- Small marking plate on the side of a robot's forearm.
- Fixed by two M3 button-head screws, one above the other and 18 mm apart. Their heads are 5.7 mm across and 1.65 mm high.
- It lies on a flat panel sunk 3.8 mm below the forearm's rim. The plate itself must not stand above that rim, where cartons could catch its edge.
- Flat room round the screws: at least 60 mm high and 100 mm long.
- No load. Indoors, with dust and oil mist.
- 300 a year.

Two screws in line suggest a narrow upright plate with round ends. I make it 16 mm wide and 34 mm long. The 8 mm end radii are then centred on the screw holes, which leaves 6.3 mm of metal round each 3.4 mm hole and no corner to catch a sleeve.

It is laser-cut from 3 mm mild steel sheet and painted. There is nothing to bend, and 300 a year needs no punch. At 3.04 mm the plate lies about 0.8 mm below the rim. The screw heads do stand out, by about 0.9 mm, but they are domed and carry no edge. Thinner sheet would sink them, at the cost of a plate that bends more easily when it is pried off.

CAD program (CadQuery, mm):

```python
"""Forearm plate."""

import cadquery as cq

CLEARANCE = {3: 3.4, 4: 4.5, 5: 5.5, 6: 6.6, 8: 9, 10: 11}
SHEET = 3.04
BEAM_PLATE = (34, 16)
BEAM_PLATE_HOLES = 18

BEAM_PLATE_SCREWS = [(0, -BEAM_PLATE_HOLES / 2), (0, BEAM_PLATE_HOLES / 2)]

result = (
    cq.Workplane("XY")
    .slot2D(BEAM_PLATE[0], BEAM_PLATE[1], 90)
    .pushPoints(BEAM_PLATE_SCREWS)
    .circle(CLEARANCE[3] / 2)
    .extrude(SHEET)
)
```
